The front of a robot mower rolls on one wide caster wheel, and we need the hub inside its rubber tyre. The tyre is 72 mm wide with a bore of 63.4 mm when free. The wheel turns on a fixed 8 mm steel pin between fork legs whose inner faces are 76 mm apart. Two bought plain bearings carry it, one at each end: 10 mm outside, 6 mm long, with a flange 15 mm across and 1 mm thick that faces the fork. It runs in wet grass and grit all season, from frost to hot sun, and has to keep some end play throughout. Hitting a stone edge at full speed puts about 520 N on the wheel. 50,000 a year.

End play decides the material. The hub is 73.2 mm long over its bearing seats, and with the two flanges that leaves 0.8 mm between the fork's legs. Nylon that swells by 1 % in wet grass would use up 0.7 of it. Polypropylene takes up practically no water, and 35 degrees of warming costs 73.2 × 0.00015 × 35 = 0.4 mm, so it stays free.

The mould parts at the middle. A 2.6 mm web there joins the centre tube to the barrel, and six 2 mm ribs on each side carry a blow inward. Each bearing then takes 260 N. Their seats are 10 mm across and 6.2 deep.

The barrel measures 66 mm in the middle and 65 at the ends. That is the draft for both mould halves, and it holds the tyre, which is stretched by 1.6 mm at the ends and 2.6 in the middle, from walking off sideways.

The part in FreeCAD (millimetres):

```python
"""Caster hub."""

import math
import FreeCAD as App
import Part
from FreeCAD import Vector

CASTER_WIDTH = 72
FORK_HALF = 38


def tan(degrees):
    return math.tan(math.radians(degrees))


def rib(a, b, z0, z1, thick=2, draft=0.6):
    """A drafted rib along x from a to b, rooted at z0."""
    sections = []
    for z, inset in ((z0, 0), (z1, abs(z1 - z0) * tan(draft))):
        x0, x1, y = a + inset, b - inset, thick / 2 - inset
        corners = [(x0, -y), (x1, -y), (x1, y), (x0, y), (x0, -y)]
        sections.append(Part.makePolygon([Vector(cx, cy, z) for cx, cy in corners]))
    return Part.makeLoft(sections, True, True)


def turned(profile):
    """A half section (radius, z) revolved about z."""
    points = [Vector(x, 0, z) for x, z in profile]
    face = Part.Face(Part.makePolygon(points + points[:1]))
    return face.revolve(Vector(0, 0, 0), Vector(0, 0, 1), 360)


BUSH_SEAT = FORK_HALF - 1.4
CASTER_HUB_R = 32.5


def make_caster_hub():
    half, r = CASTER_WIDTH / 2, CASTER_HUB_R
    web = 1.3
    profile = [(4.6, half - 5.6), (5, half - 5.6), (5, BUSH_SEAT), (7, BUSH_SEAT), (7.5, web), (r - 2.6, web), (r - 2.1, half), (r, half)]
    hub = turned([(4.2, 0), *profile, (r + 0.5, 0), *[(x, -z) for x, z in profile[::-1]]])

    # round the corners where the web meets the bush tube and the rim
    corners = [e for e in hub.Edges if isinstance(e.Curve, Part.Circle) and abs(abs(e.CenterOfMass.z) - web) < 1e-4]
    hub = hub.makeFillet(1, corners)

    ribs = [
        rib(6.8, r - 1.6, way, way * 28, 2).rotated(Vector(0, 0, 0), Vector(0, 0, 1), a)
        for a in range(0, 360, 60)
        for way in (-1, 1)
    ]
    return hub.multiFuse(ribs).removeSplitter()


result = make_caster_hub()
Part.show(result)
```
